Needed: 200 cross members a year for the bed of a robot track. Each joins two upright-sided steel beams whose facing sides are 500 mm apart. Its top must lie 100 mm above the beams' undersides, level and flat, because a sheet trough with moving cables rests on it. Its own underside must stay above the beams' undersides, so that cables can pass along the floor. Slides on the track push the two beams apart or together with up to 5.4 kN in all, and the member should also keep the beams from rolling.

Square tube suits this better than flat bar: it has a flat top for the trough, and it is stiff in bending both ways, so it keeps the beams from rolling. I take 75 × 75 mm with 6 mm walls. Its section is about 1,560 mm², so even if one tie takes the whole 5.4 kN the stress is under 4 MPa; stiffness and weld length matter more than strength. With its top at 100 mm, its underside is 25 mm above that of the beams, which leaves the way along the floor open.

The piece is S235, sawn square to 500 mm and welded all round at both ends. It has no holes, so the saw is the only machine it sees before welding.

The model, in FreeCAD:

```python
"""Bed tie."""

import FreeCAD as App
import Part
from FreeCAD import Vector

BED_W = 800
BED_BEAM = (150, 250)
BED_INSIDE = BED_W - 2 * BED_BEAM[0]
TUBE = 75
TUBE_WALL = 6


def rounded_bar(w, h, radius, length):
    """A solid bar along Y, about its middle, with rounded long edges."""
    bar = Part.makeBox(w, length, h, Vector(-w / 2, -length / 2, -h / 2))
    long_edges = [e for e in bar.Edges if abs(e.CenterOfMass.y) < 0.001]
    return bar.makeFillet(radius, long_edges)


def box_tube(w, h, wall, length):
    """A hollow section along Y, about its middle."""
    outside = rounded_bar(w, h, 2 * wall, length)
    inside = rounded_bar(w - 2 * wall, h - 2 * wall, wall, length)
    return outside.cut(inside)


result = box_tube(TUBE, TUBE, TUBE_WALL, BED_INSIDE)
Part.show(result)
```
